On this glass lifter six arms turn together about a hub. We want the disc that joins them, bolts to the spindle and takes the rotation lock.

Datum: hub centre, angles from the right-hand arm. The arms are 50 mm square tubes at 0, 32.5, 147.5, 180, 212.5 and 327.5 degrees. They start 90 mm from the centre and are welded to the disc's rear face. The spindle's flange, 100 mm across, bolts to that face with six M10 screws on a 78 mm circle; they reach 11.5 mm past the flange. Its pilot is 49.95 mm.

A 16 mm lock pin comes from the front, 122 mm out at -27 degrees, and must lock every quarter turn. It reaches 10 mm past the disc's front face. The welded parts may put it 0.4 mm out of place.

Loads: 4.8 kN sideways on the pin, and 683 N m of bending between arms and spindle. Yearly need: 200.

The disc is a flat plate with holes, so it is laser cut from S355, with no tooling. Its 12 mm thickness gives the M10 screws full use of their reach. Bending loads the worst screw with 4 x 683 / (6 x 0.078) = 5.8 kN, well within an M10. The thickness also stops the pin 2 mm short of the rear face, which matters because two of the lock holes lie over arms.

At 290 mm across, the disc overlaps each arm by 55 mm for welding. The centre hole is bored to 50 mm while the plate is flat; it then centres the welding jig.

Four lock holes of 16.8 mm stand at 122 mm radius, from -27 degrees. They are milled to size after welding, and the 0.8 mm over the pin takes up the 0.4 mm error either way. Pressure on the hole's wall is about 4,800 / (16 x 9) = 33 MPa. Zinc plating keeps rust off.

The part in FreeCAD (millimetres):

```python
"""Index disc."""

import math

import FreeCAD as App
import Part
from FreeCAD import Vector

PLATE_12 = 12
INDEX_D = 290
LOCK_R = 122
LOCK_ANGLE = -27
INDEX_HOLES = 4
LOCK_HOLE = 16.8  # takes up the tolerances of two weldments and the play of the joint between them
PILOT_HOLE = 50  # centres the index disc on the spindle
FLANGE_PCD = 78
FLANGE_SCREW = 10
FLANGE_SCREWS = 6


def holes(d, *spots):
    """Round holes through the plate."""
    return [Part.makeCylinder(d / 2, PLATE_12 + 2, Vector(x, y, -1)) for x, y in spots]


def polar(radius, count, start=0):
    """Evenly spaced spots on a circle."""
    angles = [math.radians(start + i * 360 / count) for i in range(count)]
    return [(radius * math.cos(a), radius * math.sin(a)) for a in angles]


disc = Part.makeCylinder(INDEX_D / 2, PLATE_12)
disc = disc.cut(
    holes(PILOT_HOLE, (0, 0))
    + holes(FLANGE_SCREW, *polar(FLANGE_PCD / 2, FLANGE_SCREWS))
    + holes(LOCK_HOLE, *polar(LOCK_R, INDEX_HOLES, LOCK_ANGLE))
)

result = disc
Part.show(result)
```
